- Passes a holding brake's torque, up to 0.50 N m in both directions, from a friction disc to the motor shaft.
- Datum: a shaft shoulder of 9 diameter; distances run back from it.
- Shaft seat 7.97 diameter, with a key 2 x 2 x 6 (round ends) centred at 3.4 and standing 0.8 out of the seat.
- The friction disc lies from 4.1 to 7.3 and must slide freely along this part. Its boss is 19.4 outside. Its bore will be made to suit, but the lining needs at least 1.2 of wall.
- Behind the disc, from 7.3, is an armature with a 9.6 bore, which comes 0.1 nearer as the lining wears.
- At assembly the part is lowered into the loose disc.
- Dry, up to 105 C; 10,000 a year.

A square drives the disc with four flats and lets it slide, and a press can form it together with the keyway. So the hub is pressed and sintered steel, with the bore reamed to 8 mm.

It is 12 mm across flats with corners of radius 1, or 16.1 mm across the corners, which leaves the disc's boss about 1.6 mm of wall. The keyway points at a corner. There the thinnest steel beside it is 1.8 mm; under a flat it would be 1 mm.

A press fit could crack the hub at the keyway, so it slides on with 0.03 mm of play and is bonded. The key takes 0.50 / 0.004 = 125 N on about 3.2 mm², or 39 MPa. The length of 6.8 mm stops 0.5 mm short of the armature, and 0.4 mm when the lining has worn. A 0.3 mm chamfer at the rear end leads into the disc.

The part in build123d (millimetres):

```python
"""Brake hub. Origin: the middle of its rear end, 6.8 behind the shaft shoulder; Z points forward, to the shoulder."""

from build123d import *

LEAD_IN = 0.3
HUB_KEY_W = 2
HUB_AF = 12
HUB_R = 1
HUB_BORE = 8
HUB_L = 6.8


def keyed_bore(bore, seat):
    """A bore with the keyway for an inner key, toward +Y."""
    with BuildSketch() as outline:
        Circle(bore / 2)
        Rectangle(HUB_KEY_W, seat / 2 + HUB_KEY_W / 2, align=(Align.CENTER, Align.MIN))
    return outline.sketch


def hub_outline(across_flats=HUB_AF):
    with BuildSketch() as outline:
        RectangleRounded(across_flats, across_flats, HUB_R, rotation=45)
    return outline.sketch


with BuildPart() as hub:
    extrude(hub_outline(), amount=HUB_L)
    chamfer(hub.edges().group_by(Axis.Z)[0], LEAD_IN)
    extrude(keyed_bore(HUB_BORE, HUB_BORE), amount=HUB_L, mode=Mode.SUBTRACT)

result = hub.part
```
